- Holds down the lid of a gas regulator and so loads the metal seal round its diaphragm.
- Needed: 1,200 a year.
- Datum: the top face of the lid's flange, 64 mm across. Above it the lid continues as a 55 mm round, 9.5 mm high.
- Body: stainless steel, M68 × 1.5 male thread from 18.5 to 6.5 mm below the datum.
- Clamping force: 24 kN, kept for the regulator's life. Gas at the 45 bar burst limit lifts the lid with 9.6 kN.
- The thread lies outside the gas, so grease is allowed.
- Tightened once at the works; undone only to replace the seat or diaphragm.
- Room: the whole product is at most 95 mm wide, and the corners of a gauge nut turn 48 mm from the axis.
- Indoors, in plain view on a gas panel.

The seal needs 24 kN all round, which one large ring nut gives evenly. With grease, at an assumed torque factor of 0.12, that takes 0.12 × 24 kN × 68 mm = 196 N m. The outside is plain and round, 76 mm across, and is gripped in a collet.

The 4 mm wall outside the thread carries 24,000 / 905 mm² = 27 MPa. The inward shoulder is 5.8 mm thick where it meets the flange's edge: 24,000 / (π × 64 × 5.8) = 21 MPa in shear. Both are far below the 170 MPa yield of annealed 316L, so the nut stays stiff and holds its load.

The 55.5 mm bore clears the lid's round by 0.25 mm a side and lets the shoulder bear on the flange out to its 64 mm edge. The skirt reaches down over the full length of the body's thread. The top falls 2 mm toward the outside.

It is turned from hollow bar, which saves boring out a 55 mm core, then threaded and polished.

CAD program (build123d, mm):

```python
"""Clamp nut. The skirt's lower edge lies on z = 0, and the top face of the lid's flange, the datum, at z = 18.5.

CLAMP_Z, CLAMP_TOP and CAP_FLANGE_Z are heights from the regulator's base.
"""

from build123d import *

R_THREAD = 68
CLAMP_D, CLAMP_Z, CLAMP_TOP, CLAMP_CROWN = 76, 31, 56, 2
CAP_FLANGE_Z = (45.5, 49.5)
CAP_RING_D = 55
CLAMP_DEEP = CAP_FLANGE_Z[1] - CLAMP_Z


def half_section(*corners):
    """Half section of a round piece, from (diameter, height) corners."""
    with BuildSketch(Plane.XZ) as section:
        Polygon(*[(d / 2, z) for d, z in corners], align=None)
    return section.sketch


def disc(d, z0, z1, mode=Mode.ADD):
    with Locations((0, 0, (z0 + z1) / 2)):
        Cylinder(d / 2, abs(z1 - z0), mode=mode)


def bore(d, z0, z1):
    disc(d, z0, z1, Mode.SUBTRACT)


def rim(piece, d, z):
    """The round edge of diameter d at height z."""
    circles = piece.edges().filter_by(GeomType.CIRCLE)
    return [e for e in circles if abs(2 * e.radius - d) < 0.01 and (e.arc_center - Vector(0, 0, z)).length < 0.01]


high = CLAMP_TOP - CLAMP_Z
with BuildPart() as nut:
    revolve(half_section((0, 0), (CLAMP_D, 0), (CLAMP_D, high - CLAMP_CROWN), (CAP_RING_D + 3, high), (0, high)), Axis.Z)
    bore(R_THREAD, 0, CLAMP_DEEP)
    bore(CAP_RING_D + 0.5, CLAMP_DEEP, high)
    chamfer(rim(nut, CLAMP_D, 0) + rim(nut, CLAMP_D, high - CLAMP_CROWN) + rim(nut, CAP_RING_D + 0.5, high), 0.6)

result = nut.part
```
